A corrugated hose with air and signal lines passes the side of a robot's turntable and needs a clamp there, away from the casting.

Coordinates in mm, x forward and y up, in the plane of the casting's bosses:
- Two bosses, 32 across, with M8 threads at (−85, 374) and (−15, 374).
- A two-piece hose clamp centred at (−134, 480), with M8 screws 54 above and below that point and nuts behind. Its foot is 28 wide and 132 high.
- The hose's axis lies 50 in front of the clamp's foot and runs level.
- The hose pulls with up to 100 N in any direction as the arm moves.
- Outdoor-like damp with salt dust.
- 400 pieces a year.

Bosses and clamp face the same plane, so a flat plate will do and no bend is needed. It is laser-cut from 4.76 mm S355 and powder coated against the salt.

The shape is an L. A foot 156 mm long spans both bosses, and an upright 36 mm wide rises to y = 548 behind the clamp's 28 mm foot. A radius of 20 mm eases the inner corner, where the upright leaves the foot.

The weakest place is the lower clamp hole, where about 30 mm of width is left. A slanting pull of 100 N acts 54 mm higher up and 52 mm in front, and bends it with up to 7.5 N m. With a section modulus of 30 × 4.76² / 6 = 113 mm³ that gives 66 MPa, far below the steel's 355.

All four holes are 9 mm, plain clearance for M8.

CAD program (OpenSCAD, mm):

```openscad
// Side bracket. Carries the hose clamp beside the turntable.

$fn = 96;

CLEAR_8 = 9;  // clearance hole for M8
PLATE = 4.76;
HOSE_BOSSES = [[-85, 374], [-15, 374]];
CLAMP_PITCH = 108;
SIDE_CLAMP = [-134, 480];
eps = 0.01;

function unit(v) = v / norm(v);

// Arc of radius r that rounds the corner at p, between its neighbours.
function corner_arc(before, p, after, r) =
    let (
        back = unit(before - p),
        on = unit(after - p),
        half = acos(back * on) / 2,
        centre = p + unit(back + on) * r / sin(half),
        start = p + back * r / tan(half) - centre,
        from = atan2(start.y, start.x),
        sweep = sign(cross(on, back)) * (180 - 2 * half),
        steps = ceil($fn * abs(sweep) / 360)
    )
    [for (i = [0 : steps]) centre + r * [cos(from + sweep * i / steps), sin(from + sweep * i / steps)]];

// A flat face through corners [x, y, radius], counterclockwise.
module outline(corners) {
    n = len(corners);
    points = [for (c = corners) [c.x, c.y]];
    polygon([
        for (k = [0 : n - 1])
            each corner_arc(points[(k + n - 1) % n], points[k], points[(k + 1) % n], corners[k].z)
    ]);
}

module rounds(d, z0, z1, points) {
    for (p = points)
        translate([p.x, p.y, z0])
            cylinder(d = d, h = z1 - z0);
}

function clamp_points(centre) =
    [for (side = [-1, 1]) centre + [0, side * CLAMP_PITCH / 2]];

module bracket() {
    x = SIDE_CLAMP.x;
    y = SIDE_CLAMP.y;
    difference() {
        linear_extrude(PLATE)
            outline([
                [x - 18, 356, 12],
                [4, 356, 8],
                [4, 400, 8],
                [x + 18, 420, 20],
                [x + 18, y + 68, 8],
                [x - 18, y + 68, 8]
            ]);
        rounds(CLEAR_8, -eps, PLATE + eps, concat(HOSE_BOSSES, clamp_points(SIDE_CLAMP)));
    }
}

bracket();
```
